We need the wall that closes off each caster's corner in a mobile robot's welded chassis and props the deck there. Datum: vehicle centre, heights from the floor. For one corner (the other three mirror it):

- Chassis pan: floor top at 53 mm, side edge at y 99, end wall's inner face at x 389.
- Deck: underside at 155 mm, edge at y 243.
- Battery: side at y 85.
- Caster: swivels at x 313, y 195 and sweeps a 94 mm radius.
- Suspension bracket: reaches x 160.

In two of the corners a switch or charging socket with an M22 thread sits at y 130, height 104, facing the caster. One caster may push the deck up with 1,100 N. It gets wet wheels and floor dirt. 1,200 a year.

The wall has to pass between battery and caster, then turn outward between caster and suspension. That is one L, laser cut from 3 mm S235 and bent once, which welds straight to pan and deck.

The long leg's caster side lies at y 95, about 6 mm clear of the sweep and 7 mm from the battery on its other side. A square end would have to stop at x 386, where the pan's bend begins, and leave a 3 mm slot at the end wall, through which the caster can throw water into the pan. So the leg runs on to x 388.5, and both its end corners are rounded to 3 mm, since either may be the lower one that has to clear the bend. A weld over the full height closes the last 0.5 mm and the small corner left under the deck. The short leg starts at x 169, 9 mm from the bracket, and runs out to y 240 as a rib under the deck. If it took the whole 1,100 N at the caster, 96 mm outside the pan, its 3 × 102 mm section would see 106,000 / 5,200 = 20 MPa.

The 102 mm height fills the gap between pan and deck. The 22.5 mm hole sits at mid-height, so the part can be turned over and one shape serves all four corners. Two holes get no switch or socket, which costs less than a second part number. As drawn they stand open to the caster's spray, so each must be closed with a 22 mm blanking plug, with seal and nut, once the chassis is coated. Tumbling takes off the burrs, and the part is powder coated with the welded chassis.

CAD program (CadQuery, mm):

```python
"""Wheel well. x and y run from the vehicle's centre; z = 0 is the wall's mid-height, 104 mm above the floor."""

import cadquery as cq

CHASSIS_T = 3
BELLY = 50
DECK_Z = 155
PAN_X = 392
WELL_X = 169
WELL_Y = 92
WELL_GAP = 0.5  # to the pan's end wall, closed by a weld over the full height

WELL_HALF = (DECK_Z - BELLY - CHASSIS_T) / 2
WELL_END = PAN_X - CHASSIS_T - WELL_GAP

# a bent sheet, with an inside radius of one thickness
well = (
    cq.Workplane("XY")
    .moveTo(WELL_X, 240)
    .lineTo(WELL_X, WELL_Y + 2 * CHASSIS_T)
    .tangentArcPoint((2 * CHASSIS_T, -2 * CHASSIS_T))
    .lineTo(WELL_END, WELL_Y)
    .lineTo(WELL_END, WELL_Y + CHASSIS_T)
    .lineTo(WELL_X + 2 * CHASSIS_T, WELL_Y + CHASSIS_T)
    .tangentArcPoint((-CHASSIS_T, CHASSIS_T))
    .lineTo(WELL_X + CHASSIS_T, 240)
    .close()
    .extrude(WELL_HALF, both=True)
)

# the long leg's end clears the pan's bend, either way up
well = well.faces(">X").edges("|Y").fillet(CHASSIS_T)

port = cq.Workplane("YZ", origin=(WELL_X, 130, 0)).circle(22.5 / 2).extrude(CHASSIS_T)

result = well.cut(port)
```
